Design the right end wall of a machine's electrics bay.

Datum: the bay tray's front edge and underside; sizes are given as (back, up) in mm.

1. The tray is folded from 1.9 mm sheet. Its outside profile runs (0, 0), (211.7, 0), (211.7, 320.2), (98.9, 320.2), (98.9, 363.1), (0, 363.1). Outer bends have a radius of 3.9, the inner one 2. The wall closes this profile.
2. A filter fan in the opposite wall, centred at (94.8, 160.2), blows in 25 m³/h. The air leaves here.
3. Bundles of up to six leads, at most 7 mm thick and 35 mm wide side by side, enter at (179.8, 293.2), (54.8, 293.2) and (179.8, 25.2). Each opening gets a rubber edge strip 1 mm thick.
4. The mains lead enters through an M16 gland at (187.8, 190.2).
5. Fingers must stay out of the vents.

This is a flat lid for the tray's end, so it is laser cut from 1.52 mm DC01 and needs no bend. Its outline follows the tray's profile with the same corner radii, which gives an even edge to weld.

The air should cross the whole bay, so the vents lie straight opposite the fan. There are 18 upright slots of 70 x 5 mm, in two rows of nine at a pitch of 12 mm. Five millimetres keeps fingers out, and 7 mm of metal stays between slots. Together they open about 62 cm², so 25 m³/h leaves at only 1.1 m/s and the fan meets little resistance.

The three lead openings are slots of 46 x 13 mm with round ends. Inside the rubber strip 44 x 11 mm remains, which passes six leads side by side. The gland gets its own hole of 16.2 mm, clear of the vents, so that the mains lead is gripped and sealed separately.

The part in build123d (millimetres):

```python
"""Right bay end, drawn where it sits in the machine: y runs back and z up, and the brief's datum lies at y = 120.175, z = 174.8."""

import math
from build123d import *

SHEET, BEND = 1.52, 2  # 16 gauge cover sheet and its inside radius
STOUT = 1.9
FRAME_BOTTOM = 124
LEG_D = 76.2
LEG_YS = (180, 1740, 3300)
BOTTOM_H = 50.8
FLOOR = FRAME_BOTTOM + BOTTOM_H
BEARER_W = 50.8
BEARER_PITCH = 762.5
BEARER_YS = [244.5 + k * BEARER_PITCH for k in range(5)]
SKIN_BRACKET = (22.225, 31.75)
FRONT_SKIN_Y = LEG_YS[0] - LEG_D / 2 - SKIN_BRACKET[0] - SHEET
LATCH_Z = 490
CAM_REACH = 44
MAINS_GLAND = 16
BAY_HALF, BAY_FRONT, BAY_WALL, BAY_ROOF, BAY_Z, DUCT_ZS = 670, FRONT_SKIN_Y + SHEET + 0.5, 330, 495, 335, (200, 468)
BAY_TOP = LATCH_Z + CAM_REACH + 2  # underside of the tray's top, 2 above the latch cams of the bay's door when locked
BAY_SLOT, BAY_SLOT_SPOTS, BAY_GLAND_SPOT = (46, 13), [(300, DUCT_ZS[1]), (175, DUCT_ZS[1]), (300, DUCT_ZS[0])], (308, 365)
FAN_Y = 215
BAY_VENT = (70, 5)
BAY_VENT_COUNT = 9
BAY_VENT_PITCH = 12
X = Vector(1, 0, 0)
Y = Vector(0, 1, 0)
Z = Vector(0, 0, 1)
CUT, UPWARD = Mode.SUBTRACT, (Align.CENTER, Align.CENTER, Align.MIN)


def on(at, way, across=None):
    """A place whose z points the given way, and whose x points across."""
    return Plane(origin=at, x_dir=across, z_dir=way).location


def about(half, middle=0):
    return middle - half, middle + half


def row(count, pitch, middle=0):
    return [middle + (k - (count - 1) / 2) * pitch for k in range(count)]


def rod(d, start, way, length, mode=Mode.ADD):
    with Locations(on(start, way)):
        Cylinder(d / 2, length, align=UPWARD, mode=mode)


def outline(points):
    """A face through corners (u, v) or (u, v, radius)."""
    spots, corners, edges = [Vector(*p[:2]) for p in points], [], []
    for k, (spot, point) in enumerate(zip(spots, points)):
        back, ahead = (spots[k - 1] - spot).normalized(), (spots[(k + 1) % len(spots)] - spot).normalized()
        radius, half = point[2] if len(point) > 2 else 0, math.radians(back.get_angle(ahead)) / 2
        leg = radius / math.tan(half)
        corners.append((spot + back * leg, spot + (back + ahead).normalized() * (radius / math.sin(half) - radius) if radius else None, spot + ahead * leg))
    for (start, crown, end), following in zip(corners, corners[1:] + corners[:1]):
        if crown is not None:
            edges.append(Edge.make_three_point_arc(start, crown, end))
        if (following[0] - end).length > 1e-6:
            edges.append(Edge.make_line(end, following[0]))
    return Face(Wire(edges))


def oblong(us, vs, r=0):
    return outline([(us[0], vs[0], r), (us[1], vs[0], r), (us[1], vs[1], r), (us[0], vs[1], r)])


def pull(faces, axis, span, mode=Mode.ADD):
    """Extrudes a section, or a list of them, along x (drawn in y, z), y (in x, z) or z (in x, y)."""
    plane, way = {"x": (Plane.YZ.offset(span[0]), X), "y": (Plane.XZ.offset(-span[0]), Y), "z": (Plane.XY.offset(span[0]), Z)}[axis]
    extrude(Sketch(faces if isinstance(faces, list) else [faces]).moved(plane.location), amount=abs(span[1] - span[0]), dir=way * math.copysign(1, span[1] - span[0]), mode=mode)


def slot(u, v, length, width, upright=False):
    halves = (width / 2, length / 2) if upright else (length / 2, width / 2)
    return oblong(about(halves[0], u), about(halves[1], v), width / 2)


BAY_REAR, BAY_STEP = BAY_WALL + STOUT, BEARER_YS[0] - BEARER_W / 2
BAY_SECTION = [(BAY_FRONT, FLOOR), (BAY_REAR, FLOOR), (BAY_REAR, BAY_ROOF), (BAY_STEP, BAY_ROOF), (BAY_STEP, BAY_TOP + STOUT), (BAY_FRONT, BAY_TOP + STOUT)]


def bay_end(side, openings):
    xs, radii = (side * BAY_HALF, side * (BAY_HALF + SHEET)), (0, BEND + STOUT, BEND + STOUT, BEND, BEND + STOUT, 0)
    with BuildPart() as end:
        pull(outline([(*corner, r) for corner, r in zip(BAY_SECTION, radii)]), "x", xs)
        pull(openings, "x", xs, CUT)
        if side > 0:
            rod(MAINS_GLAND + 0.2, (BAY_HALF, *BAY_GLAND_SPOT), X, SHEET, CUT)
    return end.part


vents = [slot(y, z, *BAY_VENT, upright=True) for y in row(BAY_VENT_COUNT, BAY_VENT_PITCH, FAN_Y) for z in about(BAY_VENT[0] / 2 + 5, BAY_Z)]

result = bay_end(1, vents + [slot(*spot, *BAY_SLOT) for spot in BAY_SLOT_SPOTS])
```
